A flipper gearmotor, 32 mm in diameter and 274 g, is bolted by its face at one end. Its far end needs support, and the same part should carry an angle sensor. Origin: on the motor's axis, 2 mm beyond its far end; x to the rear, y up, z toward the gearbox.

- Hull: a flat at y -20.6 that ends at x 13, with M3 threads at x ±4.5, z -4.5.
- Flipper shaft: axis at x 25.5. Round it turns a sleeve 16 mm in diameter, z 0 to 8, and a 22 mm magnet that ends at z 0.6. Before the shaft is fitted, this part must hold the sleeve roughly in line.
- Sensor board: against z = 0, with M2 screws at (18, -17.1) and (33, -17.1).
- Gear guard: rests at y 15, with an M2.5 screw at x 18.5, z 4.

A hard landing puts roughly 450 N across the motor's end. The inside of the hull is dry. 300 a year.

Motor, sleeve and sensor must keep their distances, so one plate holds all three. It is milled from 6061-T6, 8 mm thick, and left bare as it stays dry.

A 32.1 mm bore slips over the motor's last 6 mm. It supports the motor without clamping it. The play is 0.05 mm all round, and the countersunk screws fix the plate's place, so the plate strains the gearmotor if the bore lies further than that out of line. It easily can: at ±0.05 mm each, this plate, the gearbox's mount and the hull's threads put it up to 0.15 mm out sideways, and the two feet 0.1 mm in height, which is 0.18 mm together. So the bore must be opened to 32.4 mm, for 0.2 mm of play; in a landing the motor's end may move that far before the ring bears it. On the free side the ring is 2 mm thick, and 1.8 mm with the wider bore.

Behind it, a 16.8 mm bore surrounds the sleeve with about 0.4 mm of play: close enough to hold it for the shaft to enter, loose enough not to rub afterwards. A recess 24 mm across and 1.2 mm deep leaves the magnet 0.6 mm of end room.

The foot, 17 mm wide and 4 mm thick, reaches 8 mm toward -z, where a driver can get at its two countersunk screws from above. Beside the motor's ring, the top is flat at y 15 for the guard and its M2.5 thread.

The model, in OpenSCAD:

```openscad
// Motor saddle. Rings the far end of the flipper motor and the magnet collar, and carries the angle board and one end of the guard.

$fn = 96;
eps = 0.01;

WHEEL_D = 155;
AXLE_Z = WHEEL_D / 2;
MODULE = 1;
PINION_TEETH = 17;
CLUTCH_TEETH = 34;
FLIP_SPAN = MODULE * (PINION_TEETH + CLUTCH_TEETH) / 2;
PLINTH_Z = 56.9;
FLIP_MOTOR_D = 32;
BASE_T = 4;
CRADLE_PLAY = 0.4;
SADDLE_T = 8;
SADDLE_BORE = FLIP_MOTOR_D + 0.1;
SADDLE_FOOT = [17, 8];
SADDLE_FEET = [[-4.5, -4.5], [4.5, -4.5]];  // x, z
FOOT_CLEAR = 3.4;
FOOT_CSK = 6.8;
MAGNET_D = 16;
MAGNET_RECESS = [24, 1.2];  // diameter, depth
SENSOR_AT = [FLIP_SPAN, -18.1];
SENSOR_W = 21;
SENSOR_SCREWS = [[-7.5, 1], [7.5, 1]];
GUARD_UP = 15;
GUARD_THREAD = 4.8;
GUARD_D = 2.5;
GUARD_PITCH = 0.45;
SADDLE_GUARD_HOLE = [FLIP_SPAN - 7, SADDLE_T / 2];  // x, z

FOOT = AXLE_Z - PLINTH_Z;
BASE_TOP = BASE_T - FOOT;

r = FLIP_MOTOR_D / 2 + 2;
small = SENSOR_W / 2;
corner = 13;

// Blind tapped hole down from z = 0, drilled two pitches deeper than the thread.
module tapped(d, pitch, depth) {
    end = depth + 2 * pitch;
    translate([0, 0, -depth]) cylinder(d = d, h = depth + eps);
    translate([0, 0, -end]) cylinder(d = d - pitch, h = end + eps);
}

// Hole down from z = 0, with a 90 degree countersink at its mouth.
module sunk(d, mouth, depth) {
    sink = (mouth - d) / 2;
    translate([0, 0, -depth - eps]) cylinder(d = d, h = depth + 2 * eps);
    translate([0, 0, -sink]) cylinder(d1 = d, d2 = mouth + 2 * eps, h = sink + eps);
}

// Hole through the plate.
module bored(d) {
    translate([0, 0, -eps]) cylinder(d = d, h = SADDLE_T + 2 * eps);
}

module plate() {
    offset(r = -3.2) offset(delta = 3.2) {
        circle(r);
        hull() {
            polygon([[-r, -FOOT], [FLIP_SPAN + small, -FOOT], [0, GUARD_UP], [-r, 0]]);
            translate([FLIP_SPAN + small - corner, GUARD_UP - corner]) circle(corner);
        }
    }
}

difference() {
    union() {
        linear_extrude(SADDLE_T) plate();
        translate([-SADDLE_FOOT[0] / 2, -FOOT, -SADDLE_FOOT[1]])
            cube([SADDLE_FOOT[0], BASE_T, SADDLE_FOOT[1] + eps]);
    }

    bored(SADDLE_BORE);
    translate([FLIP_SPAN, 0, 0]) {
        bored(MAGNET_D + 2 * CRADLE_PLAY);
        translate([0, 0, -eps]) cylinder(d = MAGNET_RECESS[0], h = MAGNET_RECESS[1] + eps);
    }
    for (p = SENSOR_SCREWS)
        translate([SENSOR_AT[0] - p[0], SENSOR_AT[1] + p[1], 0]) bored(2);

    // Countersunk holes, which centre a foot on the blind threads of its plinth.
    for (p = SADDLE_FEET)
        translate([p[0], BASE_TOP, p[1]]) rotate([-90, 0, 0])
            sunk(FOOT_CLEAR, FOOT_CSK, BASE_T);

    translate([SADDLE_GUARD_HOLE[0], GUARD_UP, SADDLE_GUARD_HOLE[1]]) rotate([-90, 0, 0])
        tapped(GUARD_D, GUARD_PITCH, GUARD_THREAD);
}
```
